A camera lift is driven by a worm in a bored cradle. This part closes the cradle at the motor's end, carries the worm's front bearing and centres the gearmotor. Distances run along the worm's axis from the motor's mounting face.

- Motor: 28 mm body, pilot 20 mm across and 2 mm high, 6 mm shaft, two ears with M3 screws 18 mm to either side of the axis.
- Cradle: face at 4 mm, bore 29 mm, M3 threads in line with the motor's ears. Its face is 43.4 mm wide.
- Bearing: angular contact, 12 x 24 x 6 mm, from 3 to 9 mm. It comes in on the worm.
- Nothing may reach past 9 mm, where the worm wheel's window begins.
- Thrust toward the motor: up to 860 N, when the lift is forced upward.
- Greased, inside a sealed housing. 200 a year.

Three things must share one axis: cradle bore, bearing and motor pilot. I therefore mill the spigot, bearing seat and pilot bore from 6061 in one set-up, and only face the other side afterwards.

The spigot is 28.96 mm across, 0.04 under the bore. The seat is 24.01 mm, so the bearing slides in with the worm. That leaves a wall of almost 2.5 mm.

Behind the bearing stands a 3 mm shoulder, open at 20 mm for the pilot. The thrust shears it over π x 24 x 3 = 226 mm², under 4 MPa.

Two ears, 4 mm thick, fill the space between motor and cradle, so the motor's own screws hold the cap as well. Each ear takes 430 N at 3.5 mm from the spigot, about 39 MPa in bending.

The part in FreeCAD (millimetres):

```python
"""Worm cap."""

import FreeCAD as App
import Part
from FreeCAD import Vector
from math import hypot

SIDES = (1, -1)  # the ear toward +y, then the one toward -y
CLEAR = {2: 2.4, 2.5: 2.9, 3: 3.4, 4: 4.5, 5: 5.5, 6: 6.6, 8: 9, 10: 10.5}
BEARING = {6003: (17, 35, 10), 6902: (15, 28, 7), 6802: (15, 24, 5), 6904: (20, 37, 9), 6705: (25, 32, 4), 7901: (12, 24, 6)}
LEAD_IN = 0.5
PLAY = 0.04  # comes off a shaft that slides into its hole
FIRM = 0.01  # added to the seat of a bearing that slides in
LIFT_MOTOR_PILOT = 20
LIFT_MOTOR_EAR = 18
WORM_SHOULDERS = (9, 51)
CRADLE_FROM = 4
CRADLE_HALF = 21.7
CRADLE_BORE = 29


def turn(*points):
    """Revolves a half section (r, z) about z."""
    corners = [Vector(r, 0, z) for r, z in points]
    section = Part.Face(Part.makePolygon(corners + corners[:1]))
    return section.revolve(Vector(0, 0, 0), Vector(0, 0, 1), 360)


def make_ear(r, side):
    """An ear with a round tip, whose flanks run tangent to the round body of radius r."""
    tip = CRADLE_HALF - LIFT_MOTOR_EAR
    ny = (r - tip) / LIFT_MOTOR_EAR
    nx = (1 - ny**2) ** 0.5
    a = Vector(r * nx, side * r * ny, 0)
    b = Vector(tip * nx, side * (LIFT_MOTOR_EAR + tip * ny), 0)
    c = Vector(-b.x, b.y, 0)
    d = Vector(-a.x, a.y, 0)
    outline = Part.Wire([
        Part.LineSegment(a, b).toShape(),
        Part.Arc(b, Vector(0, side * CRADLE_HALF, 0), c).toShape(),
        Part.LineSegment(c, d).toShape(),
        Part.LineSegment(d, a).toShape(),
    ])
    return Part.Face(outline).extrude(Vector(0, 0, CRADLE_FROM))


def sliding_seat(number):
    """H7, for a bearing that comes in on its shaft."""
    return BEARING[number][1] + FIRM, BEARING[number][2]


LIFT_MOTOR_EARS = [(0, s * LIFT_MOTOR_EAR) for s in SIDES]


def make_worm_cap():
    """Closes the cradle with the worm's front bearing, and centres the lift motor"""
    r = (CRADLE_BORE - PLAY) / 2
    top = WORM_SHOULDERS[0]
    body = turn((0, 0), (r, 0), (r, top - LEAD_IN), (r - LEAD_IN, top), (0, top))
    cap = body.multiFuse([make_ear(r, s) for s in SIDES]).removeSplitter()

    seat, depth = sliding_seat(7901)
    lead = 0.3
    bore = turn(
        (0, top),
        (seat / 2 + lead, top),
        (seat / 2, top - lead),
        (seat / 2, top - depth),
        (LIFT_MOTOR_PILOT / 2, top - depth),
        (LIFT_MOTOR_PILOT / 2, 0),
        (0, 0),
    )
    cap = cap.cut(bore)
    for x, y in LIFT_MOTOR_EARS:
        cap = cap.cut(Part.makeCylinder(CLEAR[3] / 2, CRADLE_FROM, Vector(x, y, 0)))
    return cap


result = make_worm_cap()
Part.show(result)
```
